A 17 mm brushed motor drives a servo's gear train through this pinion, its first and fastest gear.

Datum: the motor's front face, z along the shaft.

- Shaft: 1.5 diameter, knurled, ending at z 4.6. A 5 mm boss stands round it up to z 1.1.
- Mating wheel: 51 teeth, module 0.3, shift -0.4, axis 9.0 away, face from z 3.45 to 4.45, floating 0.05 down and 0.15 up.
- Torque 10 mN m at stall, reversing; 20,000 rpm unloaded.
- The pinion turns in a housing 4.2 across.
- It is fitted once and never taken off.
- Module 0.3 is the finest hob in the shop.
- 20,000 pieces a year.

The 9.0 distance at module 0.3 makes 60 teeth for the pair, so the pinion has nine. A shift of +0.4 limits their undercut and brings the tips to 3.54, which clears the housing by 0.33 a side.

The load is small: 0.010 / 0.00135 = 7.4 N on 1 mm of face, or about 80 MPa at the tooth's root with a form factor of 0.3. Free-cutting brass carries that, and turns and hobs quickly with no hardening.

The bore is 1.45, pressed over the 1.5 knurl. Under the roots 0.37 of wall remains. The pinion is 2.3 long, from z 2.3 to the shaft's end. That covers the wheel's face through its float, but for the 0.1 chamfer at the tip, gives the knurl more than twice the length that the mesh needs, and stays 1.2 clear of the boss.

The part in build123d (millimetres):

```python
"""Motor pinion. Origin: on the axis, in its lower end, which lies at z 2.3 from the motor's front face."""

from collections import namedtuple
from math import acos, cos, pi, radians, sin, tan
from build123d import *

Gear = namedtuple("Gear", "module teeth shift width thin")
MOTOR_PINION = Gear(0.3, 9, 0.4, 2.3, 0.01)
PRESSURE_ANGLE, EDGE = 20, 0.1
MOTOR_PINION_BORE = 1.45
BASE = (Align.CENTER, Align.CENTER, Align.MIN)


def polar(r, angle):
    return r * cos(angle), r * sin(angle)


def tip_d(gear):
    return gear.module * (gear.teeth + 2 + 2 * gear.shift)


def root_d(gear):
    return gear.module * (gear.teeth - 2.5 + 2 * gear.shift)


def tooth_gaps(gear, wider=0, root_r=0):
    """The involute gaps of a gear that has a tooth on +X."""
    alpha = radians(PRESSURE_ANGLE)
    base, root, tip = gear.module * gear.teeth / 2 * cos(alpha), root_d(gear) / 2, tip_d(gear) / 2 + 0.05 * gear.module
    half = (pi / 2 + 2 * gear.shift * tan(alpha) - (gear.thin - wider) / gear.module) / gear.teeth + tan(alpha) - alpha
    start, pitch = max(base, root), 2 * pi / gear.teeth
    flank = [(r, half - tan(acos(base / r)) + acos(base / r)) for r in (start + (tip - start) * k for k in (0, 0.4, 1))]
    near, far = [polar(r, a) for r, a in flank], [polar(r, pitch - a) for r, a in flank]
    foot = polar(root, flank[0][1]), polar(root, pitch - flank[0][1])
    with BuildSketch(mode=Mode.PRIVATE) as gap:
        with BuildLine():
            ThreePointArc(*near)
            Polyline(near[-1], polar(tip + gear.module, pitch / 2), far[-1])
            ThreePointArc(*far)
            ThreePointArc(foot[0], polar(root, pitch / 2), foot[1])
            if root < base:
                Line(foot[0], near[0])
                Line(foot[1], far[0])
        make_face()
        if root_r:
            fillet(gap.vertices().sort_by_distance((0, 0, 0))[:2], root_r)
    with BuildSketch(mode=Mode.PRIVATE) as gaps:
        with PolarLocations(0, gear.teeth):
            add(gap.sketch)
    return gaps.sketch


gaps = tooth_gaps(MOTOR_PINION)
with BuildPart() as part:
    Cylinder(tip_d(MOTOR_PINION) / 2, MOTOR_PINION.width, align=BASE)
    chamfer(part.edges().filter_by(GeomType.CIRCLE), EDGE)
    Hole(MOTOR_PINION_BORE / 2)
    extrude(gaps, amount=MOTOR_PINION.width, dir=(0, 0, 1), mode=Mode.SUBTRACT)

result = part.part
```
